When its clamp is open, the height carriage of a therapy stand should stay where it is left, although its gas spring pushes up about 11 N more than the head weighs, and about 35 N more at the bottom of the travel. This part rubs on the column to hold that difference. From the sliding bar's face, the bar has a groove 8.2 mm wide and 12.2 mm deep; the column's face is 1.5 mm away, with a like groove whose floor lies 13.7 mm off and has rounded corners. A compression spring, 7.6 mm across and 11 mm long as fitted, stands on the bar's groove floor and pushes with 109 N, and two liners fixed to the bar leave 32 mm between them along the groove. It runs dry; 200 a year.

109 N on dry acetal gives roughly 20 N of drag at a friction of 0.2, and the liners, which take the reaction, add about as much. Together that is just enough for the 35 N difference, which has to be tested, and it can still be overcome by hand. Acetal also spares the anodised groove.

The shoe is a plain block, milled in two set-ups. It is 8 mm wide in the 8.2 mm grooves and 31.6 mm long in the 32 mm gap, so the liners carry it along with only 0.4 mm of lost motion and it needs no fastening. It spans both grooves: one end rubs on the column's groove floor, and the other reaches 3 mm into the bar.

A notch 8 mm long and 1.8 mm deep in the back seats the spring and keeps it from wandering along the groove. The rubbing face has 1 mm chamfers, which clear the rounded corners of the groove's floor.

The part in CadQuery (millimetres):

```python
"""Drag shoe."""

import cadquery as cq

GROOVE_DEEP = 12.2
BAR_GAP = 1.5
LINER_NECK = 8
LINER_TONGUE = 3
SHOE_L, SHOE_FACE = 31.6, BAR_GAP + GROOVE_DEEP
SPRING_FITTED = 11
SHOE_SEAT = SPRING_FITTED - GROOVE_DEEP

shoe = (
    cq.Workplane("XY", origin=(0, 0, -LINER_TONGUE))
    .box(SHOE_L, LINER_NECK, SHOE_FACE + LINER_TONGUE, centered=(True, True, False))
    .faces(">Z")
    .edges()
    .chamfer(1)
)
spring_seat = cq.Workplane("XY", origin=(0, 0, SHOE_SEAT)).rect(LINER_NECK, LINER_NECK).extrude(-LINER_TONGUE)

result = shoe.cut(spring_seat)
```
